When a fan's guard is opened for cleaning, the front half must hang by itself on the rear half while both hands fit the clamping band.

- Each half ends in a rim ring of 3 mm steel wire, 446 mm across. Closed, the two rings touch side by side.
- The part is fixed to the top of the front ring and must drop over the rear one from above.
- Inside the rings run 1.4 mm wires, with clear gaps of 10 mm, one gap centred at the top.
- The band that later covers the rings leaves room 12 mm wide and 1 mm high over their tops.
- The front half weighs about 6 N.
- Painted together with the guard; no sharp corners towards the hand.
- One on each fan, 300,000 a year.

Only 1 mm is free above the rings, so the hook is bent from flat steel wire, 0.8 mm thick. Steel can be welded to the front ring and coated with the guard.

It is a small U over both rings, 6.6 mm wide inside, which leaves 0.6 mm of play on bare steel. Paint takes part of it: four coats lie between the legs, on the front ring's back, on both sides of the rear ring and inside the rear leg. At 0.06 mm each, usual for powder, they take 0.24 mm, which leaves about 0.36 mm. At 6.2 mm inside, the painted hook would be 0.04 mm too tight to drop over. The legs reach 3.5 mm down, just past the 3 mm rings, so the front half cannot slip off forwards and need only be raised a little to come free. With the guard closed, the legs end among its wires. On the opened front half, though, the rear leg stands free behind the ring, where fingers reach round and would meet two square corners at its end. The corners of both legs' ends are therefore rounded to 1.5 mm and the cut edges deburred. A width of 8 mm fits the 10 mm gap with 1 mm on each side.

When the guard is opened, the front half hangs forward by its play and the paint between the rings, so the rear ring carries the strip up to 3.5 mm from the front ring's top. The bending stress is 6 × 3.5 / (8 × 0.8² / 6) = 25 MPa, far below the yield of mild steel. The bends have a 1.5 mm inner radius, like the wire they lie on.

CAD program (FreeCAD, mm):

```python
"""Guard hook. Flat wire, welded on top of the front rim ring; it hangs the guard on the rear ring while the band is off. Z to the front, Y up."""

import FreeCAD as App
import Part
from FreeCAD import Vector

RIM_D = 3
HOOK_W, HOOK_T, HOOK_LEG, HOOK_PLAY = 8, 0.8, 3.5, 0.6  # the play is on bare steel; four coats of paint take 0.24 of it
HOOK_CORNER = 1.5  # at the legs' ends, where fingers reach round; cut edges deburred


def edges_at(shape, direction, y):
    """The straight edges along direction that lie at height y."""
    return [
        e
        for e in shape.Edges
        if all(abs(v.Y - y) < 1e-5 for v in e.Vertexes)
        and abs(e.tangentAt(e.FirstParameter).dot(direction)) > 0.999
    ]


X, Z = Vector(1, 0, 0), Vector(0, 0, 1)

hook = Part.makeBox(
    HOOK_W,
    HOOK_LEG + HOOK_T,
    2 * (RIM_D + HOOK_T) + HOOK_PLAY,
    Vector(-HOOK_W / 2, -HOOK_LEG, -RIM_D - HOOK_T - HOOK_PLAY),
)
hook = hook.makeFillet(RIM_D / 2 + HOOK_T, edges_at(hook, X, HOOK_T))

opening = Part.makeBox(
    HOOK_W,
    HOOK_LEG,
    2 * RIM_D + HOOK_PLAY,
    Vector(-HOOK_W / 2, -HOOK_LEG, -RIM_D - HOOK_PLAY),
)
opening = opening.makeFillet(RIM_D / 2, edges_at(opening, X, 0))

result = hook.cut(opening)
result = result.makeFillet(HOOK_CORNER, edges_at(result, Z, -HOOK_LEG))
Part.show(result)
```
